Twenty a year are needed of the pivot housing in a robot's wheel lever, a steel tube 30 mm wide, 70 mm high and 3 mm thick. Taking the lever's middle plane as datum, two fixed thrust faces stand 20.9 mm to either side. Between them go two bronze bushes, 39 mm outside and 15 mm long, each with a flange 2.5 mm thick that needs 0.4 mm of end play, and with grease fed between them through the lever's pin. An O-ring of 43 mm bore and 3.5 mm cord lies round each flange and seals against the housing's end. The lever rocks ±15° on its pin. It carries 1,275 N, which acts 104 mm to one side of the datum, with up to 1,020 N sideways at the ground, 210 mm below the pin, and it is hosed down often.

The thrust faces leave 41.8 − 2 × 2.9 = 36 mm for the boss. It stands 3 mm proud of the lever's tube on each side, which gives room for a fillet weld all round. Two bushes of 15 mm then leave 6 mm between them as a grease chamber.

The two loads make a moment of 1,275 × 0.104 + 1,020 × 0.21 = 347 Nm, or 16.5 kN on each bush over their 21 mm spacing, so the bushes belong at the very ends. The outside is 50 mm, equal to the O-ring's outside diameter, so the ring has a face behind it. The wall is 5.5 mm.

S235 welds to the tube without preheating. The boss is turned from thick-walled tube, which saves drilling out a solid. Welding pulls the bore out of round, so the 39 mm seat is finished after the lever is welded. Small chamfers lead the bushes in.

The model, in build123d:

```python
"""Lever boss."""

import math
from build123d import *

BUSH_D = 39
BOSS_D = 50
LEVER_BOSS_L = 36


def outline(points, plane=Plane.XY):
    """A face through corners (u, v), or (u, v, radius) where one is rounded; it looks along the plane's z."""
    if sum(a[0] * b[1] - a[1] * b[0] for a, b in zip(points, points[1:] + points[:1])) < 0:
        points = points[::-1]
    corners = []
    for before, here, after in zip(points[-1:] + points[:-1], points, points[1:] + points[:1]):
        p, radius = Vector(*here[:2]), here[2] if len(here) > 2 else 0
        a, b = (Vector(*before[:2]) - p).normalized(), (Vector(*after[:2]) - p).normalized()
        half = math.radians(a.get_angle(b)) / 2
        reach = radius / math.tan(half)
        corners.append([p + a * reach, p + (a + b).normalized() * (radius / math.sin(half) - radius), p + b * reach] if radius else [p])
    edges = [Edge.make_three_point_arc(*corner) for corner in corners if len(corner) == 3]
    edges += [Edge.make_line(a[-1], b[0]) for a, b in zip(corners, corners[1:] + corners[:1]) if (a[-1] - b[0]).length > 1e-6]
    face = Face(Wire(edges))
    return plane * (face if face.normal_at().Z > 0 else -face)


def half_section(points, edge=0.5):
    """The section (r, z) of a turned piece. Square outside corners get a lead-in chamfer; a third number is a radius instead."""
    turn = math.copysign(1, sum(a[0] * b[1] - a[1] * b[0] for a, b in zip(points, points[1:] + points[:1])))
    corners = []
    for before, here, after in zip(points[-1:] + points[:-1], points, points[1:] + points[:1]):
        p = Vector(*here[:2])
        a, b = Vector(*before[:2]) - p, Vector(*after[:2]) - p
        if edge and len(here) == 2 and here[0] > 0 and abs(a.dot(b)) < 1e-6 and b.cross(a).Z * turn > 0:
            size = min(edge, 0.3 * a.length, 0.3 * b.length)
            corners += [tuple(p + leg.normalized() * size)[:2] for leg in (a, b)]
        else:
            corners.append(here)
    return outline(corners, Plane.XZ)


def sleeve(bore, outside, z0, z1, edge=0.5):
    return half_section([(bore / 2, z0), (outside / 2, z0), (outside / 2, z1), (bore / 2, z1)], edge)


length = LEVER_BOSS_L

with BuildPart() as part:
    revolve(sleeve(BUSH_D, BOSS_D, -length / 2, length / 2), Axis.Z)

result = part.part
```
